Lead screw for a robot gripper. All positions are in mm forward from the gearmotor's face.

The motor's shaft is a 6 mm hexagon, from 2 to 11, with 4.5 N m at its rating and 5.8 at its current limit. Round the screw's rear end stand a 10 mm lip seal (3 to 6), a 10 mm plain bush (6 to 12) and a needle thrust bearing of 10 × 24 (12 to 17.75), loaded when the jaws spread. In front, a thrust bearing of 8 × 21 starts at 60 and is loaded when they grip; an 8 mm bush follows, to 71.75.

A bronze nut, Tr 12 × 3 and 12 long, moves its centre from 40.5 to 53.4. It pushes with up to 5,500 N either way. Two plates, 26 apart, limit the room.

Dust gets in ahead of the seal. Production is 40 a year.

Thrust acts in both directions, so the screw needs a shoulder facing each bearing. A collar, 19 mm across and 2.5 thick, faces the rear one with 0.1 mm of play. The step from the thread to the 8 mm journal faces the front one.

It is turned from 42CrMo4, bought quenched and tempered: strong enough without later heat treatment, which could bend a slender thread.

Behind the thread is a relief, 8.4 mm across and two pitches long, where the threading tool starts. This is the weakest section: 5,500 / 55.4 = 99 MPa of thrust and 50 of torsion, about 132 together. The thread runs from 33 to 60, so the nut stays fully engaged at both ends of its travel.

The motor's hexagon enters a broached socket, 9 mm deep, inside the 10 mm journal. A coupling would have lengthened the gripper. A 6 mm bore goes 3 mm deeper, for the broach's chips. The thin wall there sees about 40 MPa.

The model, in CadQuery:

```python
"""Jaw screw. z runs forward, and the gearmotor's face is at z = 128."""

import math
import cadquery as cq

SLIP = 0.1  # off a spigot
RUN = 0.04  # off a shaft in a bush or a hub
HEX_CORNER = 0.5
MOTOR_26 = (26, 96, 14, 20, 6)
NECK_END = 128
PALM_BLOCK_T = 12
NOSE_FROM = 188
NOSE_BUSH = (8, 10, 6)
PALM_BEARING = (10, 24, 5.75)
JAW_THREAD = 12
JAW_PITCH = 3
JAW_THREAD_FROM = 161

start, collar = NECK_END + 2.5, NECK_END + PALM_BLOCK_T + PALM_BEARING[2] + SLIP
edge = 0.3
journal_r = (10 - RUN) / 2
collar_r, collar_end = 19 / 2, collar + 2.5
thread_r = JAW_THREAD / 2
relief_r, relief_from = 8.4 / 2, JAW_THREAD_FROM - 2 * JAW_PITCH
nose_r, nose_end = (NOSE_BUSH[0] - RUN) / 2, NOSE_FROM + 12

# Corners (radius, height); every outer corner is chamfered
profile = [
    (0, start),
    (journal_r - edge, start),
    (journal_r, start + edge),
    (journal_r, collar),
    (collar_r - edge, collar),
    (collar_r, collar + edge),
    (collar_r, collar_end - edge),
    (collar_r - edge, collar_end),
    (thread_r, collar_end),
    (thread_r, relief_from - edge),
    (thread_r - edge, relief_from),
    (relief_r, relief_from),
    (relief_r, JAW_THREAD_FROM),
    (thread_r - edge, JAW_THREAD_FROM),
    (thread_r, JAW_THREAD_FROM + edge),
    (thread_r, NOSE_FROM - edge),
    (thread_r - edge, NOSE_FROM),
    (nose_r, NOSE_FROM),
    (nose_r, nose_end - edge),
    (nose_r - edge, nose_end),
    (0, nose_end),
]
screw = cq.Workplane("XZ").polyline(profile).close().revolve(360, (0, 0), (0, 1))

hexagon = (
    cq.Workplane("XY", origin=(0, 0, start))
    .polygon(6, (MOTOR_26[4] + SLIP) / math.cos(math.radians(30)))
    .extrude(9)
    .edges("|Z")
    .fillet(HEX_CORNER)
)
bore = cq.Workplane("XY", origin=(0, 0, start)).circle(MOTOR_26[4] / 2).extrude(12)

result = screw.cut(hexagon).cut(bore)
```
